Four upright walls a boat, 400 a year, close the sides of two water tunnels, with the stream on one face, the dry hull on the other and a design pressure of 20 kPa between them. With x forward from the transom and z up from the bottom, each wall stands on an ABS frame 8 mm thick whose top is at z 11 and which has notches of 40.2 mm at x 85 and 290, and it butts against an after wall at x 15. An ABS strip 10 mm thick closes the tunnel: up to x 160 it lies on top of the walls with its underside at z 105, and from there it runs between them, turns down by 30 degrees at x 186, levels out on the frame at about x 349 and ends at x 388.

Over a free height of 94 mm, 20 kPa bends a 5 mm wall with 0.02 × 94² / 8 = 22 N mm per mm, or 5.3 MPa. So 5 mm ABS sheet is enough, and it bonds to its ABS neighbours. Laser cutting gives the whole outline at once.

The outline follows the strip. Up to x 160 the top edge is at z 105 and carries the roof. Ahead of that the wall steps up to z 119, then falls at 30 degrees beside the ramp and ends at z 25. There it stands about 4 to 5 mm proud of the strip's dry face, which makes a corner for a fillet of adhesive along the seam.

Two tabs, 40 mm wide and 7.9 mm deep, drop into the frame's notches and set the wall's place without a jig. The plate is the same from both faces, so it serves either side.

The part in CadQuery (millimetres):

```python
"""Tunnel side. Stands a little proud of the ramp, for a fillet of adhesive; drawn in the boat's x and z."""

import math
import cadquery as cq

WALL = 3
DUCT_X = 15
TUNNEL_FOOT_T = 8
ROOF_Z = 105
ROOF_END = 160
TUNNEL_TABS = (85, 290)
TUNNEL_TAB = 40
RAMP_X = 186
RAMP_ANGLE = 30
RAMP_END = 388
RAMP_T = 10
PANEL_T, GLUE = 5, 0.1
RAMP_TOP, RAMP_FOOT = ROOF_Z + RAMP_T / 2, WALL + TUNNEL_FOOT_T + RAMP_T / 2
RAMP_RUN = (RAMP_TOP - RAMP_FOOT) / math.tan(math.radians(RAMP_ANGLE))

foot, proud = WALL + TUNNEL_FOOT_T, 4
low, high = foot + RAMP_T + proud, ROOF_Z + RAMP_T + proud
tab_h = TUNNEL_FOOT_T - GLUE

side = (
    cq.Workplane("XY")
    .polyline([
        (DUCT_X, foot), (RAMP_END, foot), (RAMP_END, low), (RAMP_X + RAMP_RUN + proud, low), (RAMP_X + proud, high),
        (ROOF_END + GLUE, high), (ROOF_END + GLUE, ROOF_Z), (DUCT_X, ROOF_Z),
    ])
    .close()
    .extrude(PANEL_T / 2, both=True)
)
tabs = (
    cq.Workplane("XY")
    .pushPoints([(x, foot - tab_h / 2) for x in TUNNEL_TABS])
    .rect(TUNNEL_TAB, tab_h)
    .extrude(PANEL_T / 2, both=True)
)

result = side.union(tabs)
```
